Each wheel of a field robot rides up and down on an upright guide pillar, 80 of which are needed a year. Measured from the top face of the aluminium block that holds it, the pillar has a 22.0 mm bore 63 mm deep below it, with a 0.5 mm chamfer at its mouth; above it, a sleeve 275 mm long with two 25 mm bushes starts at 57 mm at rest, moves 35 mm down and 20 mm up, and must then meet a 6 mm thick rubber ring kept on by a washer with an 11 mm hole. The tyre touches the ground 368 mm below that face and 125 mm to the side, and brings 1,320 N upward and 295 N fore and aft, in mud and dust. A pair of hinged links between block and sleeve keeps the wheel from turning about the pillar.

The length follows from the stack: 57 + 275 + 20 + 6 = 358 mm above the block, plus 61 mm in it, so 419 mm.

The worst stress is at the block's face: 165 N m from the weight and 109 N m from the pull make 198 N m together. The pull's twist, 295 N at 125 mm or 37 N m, goes through the links. On the 22 mm neck that is 188 MPa, which C45 bears. A sharp corner at the shoulder would more than triple the stress there, to over 560 MPa, so this corner has a radius of 0.4 mm; the chamfer at the mouth of the bore leaves room for it. The radius keeps the rise to about 2.4 times, or 450 MPa, so the corner is still the place to watch for fatigue.

The neck is 22.07 mm, a press fit with 0.07 mm of interference, and needs no pin. The shoulder sets its depth. Above it the pillar is 24.95 mm, ground and hard-chromed, because grit and wipers work on it all day. An M10 thread in the top, 20 mm deep, takes the screw for the washer. Both ends are chamfered to enter block and bushes.

The model, in FreeCAD:

```python
"""Pillar, built upward from its foot, which sits 61 mm below the block's top face.

SPRING_Z (the block's top face), SLEEVE_Z, PILLAR_Z and PILLAR_TOP are heights above the ground.
"""

import FreeCAD as App
import Part
from FreeCAD import Vector

PITCH = {3: 0.5, 4: 0.7, 5: 0.8, 6: 1, 8: 1.25, 10: 1.5, 12: 1}
TYRE_R = 254
DROOP = 20
BLOCK_Z = 51
BLOCK_H = 63
SPRING_Z = TYRE_R + BLOCK_Z + BLOCK_H
SPRING_FITTED = 145
SLEEVE_SKIRT = 88
SLEEVE_L = 275
SLEEVE_Z = SPRING_Z + SPRING_FITTED - SLEEVE_SKIRT
REBOUND_T = 6
PILLAR_Z = TYRE_R + BLOCK_Z + 2
PILLAR_TOP = SLEEVE_Z + SLEEVE_L + DROOP + REBOUND_T
PILLAR_END = BLOCK_H - 2
PILLAR_THREAD = 20
PILLAR_FILLET = 0.4  # under the shoulder, inside the 0.5 chamfer of the block's bore
PILLAR_L = PILLAR_TOP - PILLAR_Z
PILLAR = [(10.5, 0), (11.035, 1.5), (11.035, PILLAR_END), (12.475, PILLAR_END), (12.475, PILLAR_L - 2), (11.5, PILLAR_L)]


def half(points):
    """Half of a turned section: (radius, height)."""
    corners = [Vector(r, 0, z) for r, z in points]
    return Part.Face(Part.makePolygon(corners + corners[:1]))


def tapped(shape, places, d, depth, top=0):
    """Blind threads, drilled three pitches deeper."""
    core, deep = (d - PITCH[d]) / 2, depth + 3 * PITCH[d]
    section = half([(0, 0), (d / 2, 0), (d / 2, -depth), (core, -depth), (core, -deep), (0, -deep - 0.6 * core)])
    thread = section.revolve(Vector(0, 0, 0), Vector(0, 0, 1), 360)
    for x, y in places:
        shape = shape.cut(thread.translated(Vector(x, y, top)))
    return shape


pillar = half([(0, 0), *PILLAR, (0, PILLAR_L)]).revolve(Vector(0, 0, 0), Vector(0, 0, 1), 360)
shoulder = [
    e for e in pillar.Edges
    if isinstance(e.Curve, Part.Circle)
    and abs(e.Curve.Radius - PILLAR[2][0]) < 1e-4
    and abs(e.Curve.Center.z - PILLAR_END) < 1e-4
]
pillar = pillar.makeFillet(PILLAR_FILLET, shoulder)
pillar = tapped(pillar, [(0, 0)], 10, PILLAR_THREAD, PILLAR_L)

result = pillar
Part.show(result)
```
